A console full of switchgear rides on a plasma cutting machine. Its side hatch must keep conductive metal dust out, and keep the dusty lower bay apart from the clean cabinet above. This part seals the hatch. Datum: the hatch's lower front corner.

- Hatch: flat 2 mm sheet, 1,350 x 950 mm, 12 mm corner radius.
- Console side: two openings, both from 25 to 1,325 mm along; one from 25 to 410 mm up, the other from 465 to 925.
- M6 screws at 13, 344, 675, 1,006 and 1,337 mm along, in rows 13, 447 and 937 mm up; also at 13 and 1,337 mm along, 230 and 692 mm up.
- The hatch is opened for service and must seal again. The gasket stays behind, glued to the console's side.
- 20 a year.

The hatch is thin sheet over a wide frame, so the seal has to be soft and follow small waves. I choose closed-cell foam 3 mm thick, meant to be squeezed to 2 mm; closed cells don't let fine dust work through.

It is cut in one piece to the hatch's full outline, because a joint in a strip is where dust would enter. The border is 25 mm wide. A 55 mm bar crosses between the two openings and seals the upper cabinet from the lower bay.

All 39 screws pass within the foam, each through a steel spacer in a 12 mm hole, so it also seals round each screw and can't creep out of place. The openings' inner corners have 20 mm radii, which keep the foam from tearing there. Laser cutting suits 20 a year, as a die this large would never pay.

The spacers stop the hatch at 2 mm. Without them the screws could crush the foam flat, and it then wouldn't seal again after service. Each spacer is 2 mm long, 6.6 mm inside and 12 mm outside, so it bridges the 8.7 mm nut hole in the console's side. It is glued there along with the foam, so that it doesn't drop out when the hatch is opened. Beside it the border keeps at least 6 mm of foam.

The brief's 19 screws alone would be too far apart. Soft EPDM foam squeezed by a third pushes back with about 0.05 N/mm², or 1.25 N on each millimetre of the border. Over 331 mm that would bow a 50 mm strip of the 2 mm steel sheet by 1.25 x 331⁴ / (384 x 210,000 x 33.3) = 5.6 mm. The squeeze is only 1 mm, so the foam would go slack between screws and let dust in. One more screw midway between each two neighbours, along the rows and up both ends, makes 39 in all and cuts the bow to 0.35 mm. The bar's foam pushes with 2.75 N/mm on a strip of 105 mm, which bows by 0.37 mm, so over 0.6 mm of the squeeze is left everywhere. The price is 20 more screws to undo at each service.

I ask the designers of the hatch and of the console's side for the same 20 places: a 6.6 mm hole in the hatch, and an 8.7 mm hole with its M6 nut in the side. They are at 178.5, 509.5, 840.5 and 1,171.5 mm along in each of the three rows, and at 13 and 1,337 mm along, 121.5, 338.5, 569.5 and 814.5 mm up.

The part in CadQuery (millimetres):

```python
"""Hatch gasket. x runs to the rear and y up; the hatch's lower front corner is at (-255, 575)."""

import cadquery as cq


def corners(a, b, x=0, y=0):
    """Four points, a by b apart, round (x, y)."""
    return [(x + i * a / 2, y + j * b / 2) for i in (-1, 1) for j in (-1, 1)]


def row(count, pitch, middle=0):
    """Evenly spaced places about a middle."""
    return [middle + (k - (count - 1) / 2) * pitch for k in range(count)]


HATCH = (-230, 1070, 600, 1500)
HATCH_BAR = (985, 1040)
HATCH_LAP = 25
HATCH_GASKET = 3
HATCH_SPACER = 12  # outside diameter of the 2 mm steel spacer round each screw, which stops the squeeze
# close enough together that the foam can't bow the hatch away from itself
HATCH_SCREWS = ([(y, z) for y in row(9, 165.5, 420) for z in (588, 1022, 1512)]
                + corners(1324, 693, 420, 1043) + corners(1324, 462, 420, 1036) + corners(1324, 231, 420, 1029))


def span(x0, x1, y0, y1, r):
    """A rounded rectangle between limits, as thick as the gasket."""
    return (
        cq.Workplane("XY", origin=((x0 + x1) / 2, (y0 + y1) / 2, 0))
        .rect(x1 - x0, y1 - y0)
        .extrude(HATCH_GASKET)
        .edges("|Z")
        .fillet(r)
    )


front, rear, low, high = HATCH

result = (
    span(front - HATCH_LAP, rear + HATCH_LAP, low - HATCH_LAP, high + HATCH_LAP, 12)
    # One above the bar and one below it, with the screws' holes
    .cut(span(front, rear, low, HATCH_BAR[0], 20))
    .cut(span(front, rear, HATCH_BAR[1], high, 20))
    .faces(">Z")
    .workplane(origin=(0, 0, 0))
    .pushPoints(HATCH_SCREWS)
    .hole(HATCH_SPACER)
)
```
